A toy robot has a closed ring as its handle, which also carries the front caster. The ring is made in two halves that meet in its middle plane, and this is the front one. Datum: hub axis X, ring's Y toward the crown, Z forward from the joint.

- The middle line passes Y 102.6 at the crown, X ±94 near the hubs and Y −70.4 at the bottom.
- Hubs: an 11.6 mm square key, standing on its corner, passes through along X. A foam washer, 38 mm across, presses on the inner side at X ±82. The key's own collar, 39 mm across, seats on the outer side at X ±99 and holds the ring against the foam.
- Caster bracket: 14 mm wide, seated at Y −74.2, with one 2.9 mm screw at Z 6.
- The rear half is screwed on from behind.
- Loads: 70 N at the crown, in any direction; at the bracket, 70 N with a 2.9 N m twist.
- A child's hand closes round it: section at most 13 × 27 mm at the crown, both halves together.
- Quantity: 20,000 a year.

A solid ring would be heavy and would sink as it cooled. This half is an ABS channel with 2 mm walls, 11 mm across and 12 mm deep at the crown. It deepens to 19.5 mm at the hubs, where the key cuts through it. The outer edges are rounded to 3.6 mm for the hand.

It is injection moulded and draws straight forward. Only the bracket's notch and screw hole need a slide.

The twist from the caster would make two loose channels slide on each other. A tongue on this half enters a rebate in the rear one, four pins locate the two, and six posts take the screws.

At each hub, a 37 mm boss faces the foam washer. Its chamfered edge rides up onto the foam as the ring is slid on. A pad behind the bracket's seat carries a boss for the 2.9 mm screw.

The part in CadQuery (millimetres):

```python
"""Front ring half."""

import math
import cadquery as cq

ring_crown = 102.6
ring_radial = 11
ring_deep = 24
ring_wall = 2
ring_edge = 3.6
ring_flare, ring_flare_reach = 7.5, 36  # each half is so much deeper at the hubs
ring_arcs = [(95, 52), (91, 53), (68.5, 47.5)]  # radius and angle of the middle line from the crown down; a fourth arc closes it
boss_d = 37
boss_x = 82.3
key_side = 11.6
boss_lead = (1, 1.5)
ring_screw_shares, ring_pin_shares = (0.08, 0.4, 0.7), (0.24, 0.88)  # of each side's length, from the crown
bracket_widths = (10, 14)
bracket_seat = -74.2
bracket_screws = (6, -6)
SMALL, LARGE = (2.2, 1.75, 2.5, 4.6, 4.2, 1.83), (2.9, 2.3, 3.2, 5.6, 5.5, 2.41)
Y = cq.Vector(0, 1, 0)
Z = cq.Vector(0, 0, 1)


def polar(r, degrees):
    return r * math.cos(math.radians(degrees)), r * math.sin(math.radians(degrees))


def slope(degrees):
    return math.tan(math.radians(degrees))


def block(xs, ys, zs):
    return cq.Solid.makeBox(*(abs(b - a) for a, b in (xs, ys, zs)), cq.Vector(min(xs), min(ys), min(zs)))


def post(d, start, end, draft=0.7):
    """A boss or a core pin, d across at start, that widens toward end."""
    way = end - start
    if not draft:
        return cq.Solid.makeCylinder(d / 2, way.Length, start, way)
    return cq.Solid.makeCone(d / 2, d / 2 + way.Length * slope(draft), way.Length, start, way)


def rib(plane, width, height, length, draft=0.7):
    """A rib or a pocket, width by height on the plane, that widens along its normal."""
    grow = 2 * length * slope(draft)
    return (
        cq.Workplane(plane)
        .rect(width, height)
        .workplane(offset=length)
        .rect(width + grow, height + grow)
        .loft(ruled=True)
    )


def upright(xs, ys, z0, z1, draft=0.7):
    """The same along Z."""
    plane = cq.Plane.XY(origin=(sum(xs) / 2, sum(ys) / 2, z0))
    return rib(plane, xs[1] - xs[0], ys[1] - ys[0], z1 - z0, draft)


def around(middle, size):
    return middle - size / 2, middle + size / 2


def rounded(corners):
    """A closed outline in X and Z through corners (X, Z, radius), with those corners rounded."""
    points, arcs, edges = [cq.Vector(x, 0, z) for x, z, _ in corners], [], []
    for i, (here, (_, _, r)) in enumerate(zip(points, corners)):
        a, b = (points[i - 1] - here).normalized(), (points[(i + 1) % len(points)] - here).normalized()
        half, inward = a.getAngle(b) / 2, (a + b).normalized()
        reach = r / math.tan(half)
        arcs.append((r, here + a * reach, here + inward * (r / math.sin(half) - r), here + b * reach))
    for (r, start, middle, end), following in zip(arcs, arcs[1:] + arcs[:1]):
        if r:
            edges.append(cq.Edge.makeThreePointArc(start, middle, end))
        edges.append(cq.Edge.makeLine(end, following[1]))
    return cq.Wire.assembleEdges(edges)


def both_sides(corners):
    return corners + [(-x, *rest) for x, *rest in corners[::-1] if x]


def pilot(size, mouth, way, depth):
    """A cored hole for a screw to cut its thread in."""
    return post(size[1], mouth - way * 0.01, mouth + way * min(depth, 11 * size[1]), -0.6)


def ring_line():
    """The right half of the ring's middle line: arcs that run into each other, from the crown down."""
    at, angle, arcs = cq.Vector(0, ring_crown, 0), 0, []
    for r, turn in [*ring_arcs, (None, 180 - sum(a for _, a in ring_arcs))]:
        r = r or at.x / math.sin(math.radians(angle))
        centre = at - cq.Vector(*polar(r, 90 - angle))
        points = [centre + cq.Vector(*polar(r, 90 - angle - turn * f)) for f in (0, 0.5, 1)]
        arcs.append(cq.Edge.makeThreePointArc(*points))
        at, angle = points[-1], angle + turn
    return arcs


def ring_height(y):
    return ring_deep / 2 + ring_flare * math.exp(-((y / ring_flare_reach) ** 2))


def ring_band(section):
    """The right half of the ring, lofted through section(height): corners as outward, Z and radius."""
    line = cq.Wire.assembleEdges(ring_line())
    stations = [(line.positionAt(k / 24), line.tangentAt(k / 24)) for k in range(25)]

    def beyond(at, along):
        return cq.Vector(-at.x, at.y, 0), cq.Vector(along.x, -along.y, 0)

    stations = [beyond(*stations[1]), *stations, beyond(*stations[-2])]
    band = cq.Solid.makeLoft(
        [
            rounded(section(ring_height(at.y))).moved(cq.Location(cq.Plane(at, Z.cross(along), Z)))
            for at, along in stations
        ]
    )
    return cq.Workplane(obj=band).intersect(block((0, 150), (-150, 150), (-50, 50)))


def ring_side(outward):
    """The cylinder that the ring follows at its right hub, so far outward of the middle line."""
    arc = ring_line()[1]
    return post(2 * (arc.radius() + outward), arc.arcCenter() - Z * 60, arc.arcCenter() + Z * 60, 0)


def ring_keyway():
    """The square key of a hub, along X."""
    side = key_side + 0.25
    return rib(cq.Plane((78, 0, 0), (0, 1, 1), (1, 0, 0)), side, side, 105 - 78, 0.5)


def ring_places(shares):
    """Places on the right half of the middle line."""
    line = cq.Wire.assembleEdges(ring_line())
    return [line.positionAt(share) for share in shares]


ring_screws, ring_pins = ring_places(ring_screw_shares), ring_places(ring_pin_shares)


def ring_boss(inset):
    """The round boss on the inner side of the right hub, with draft on its face and a lead-in round its edge."""
    face, r, (deep, wide) = boss_x + inset - 0.2, boss_d / 2 - inset, boss_lead
    return (
        cq.Workplane("XY")
        .polyline([(face - deep, 0), (face - deep, r - 2 * wide), (face + deep, r), (100, r), (100, 0)])
        .close()
        .revolve(360, (0, 0, 0), (1, 0, 0))
        .intersect(upright((face, 91.5), around(0, boss_d + 4), 0, boss_d / 2 + 1, -0.6))
    )


a, inner, lean = ring_radial / 2, ring_radial / 2 - ring_wall, 0.25
lip = [(a - 1.05, 0, 0), (a - 1.05, -1.3, 0), (inner, -1.3, 0)]


def channel(high):
    return both_sides([(a - lean, high, ring_edge), (a, 0, 0), *lip, (inner - lean, high - ring_wall, ring_edge - ring_wall)])


notch, floor = bracket_widths[1] + 0.3, ring_deep / 2 - 1.6

half = (
    ring_band(channel)
    .union(ring_boss(0).intersect(ring_side(0.9 - a)))
    .cut(ring_boss(1.8))
    .cut(ring_keyway())
    .cut(block((70, 110), around(0, 50), (-3, 0)))
)
for p in ring_pins + ring_screws:
    half = half.union(post(4.4, p, p + Z * (ring_height(p.y) - 1)))
for p in ring_pins:
    half = half.union(post(2, p - Z * 2.5, p + Z, 0))
half = half.cut(block(around(0, notch + 0.4), around(bracket_seat, 4), (-2, 0)))
for p in ring_screws:
    half = half.cut(pilot(SMALL, p, Z, ring_height(p.y) - ring_wall))

seat = upright(around(0, notch + 3), (bracket_seat + 0.35, bracket_seat + 1.9), 0, floor)  # for the caster bracket
screw_boss = upright(around(0, LARGE[3]), (bracket_seat + 1, bracket_seat + 7.6), bracket_screws[0] - LARGE[3] / 2, floor)

result = (
    half.mirror("YZ", union=True)
    .union(seat)
    .union(screw_boss)
    .cut(rib(cq.Plane.XZ(origin=(0, bracket_seat, 0)), notch, 2 * ring_deep, 8, 1))
    .cut(pilot(LARGE, cq.Vector(0, bracket_seat, bracket_screws[0]), Y, 8.1))
)
```
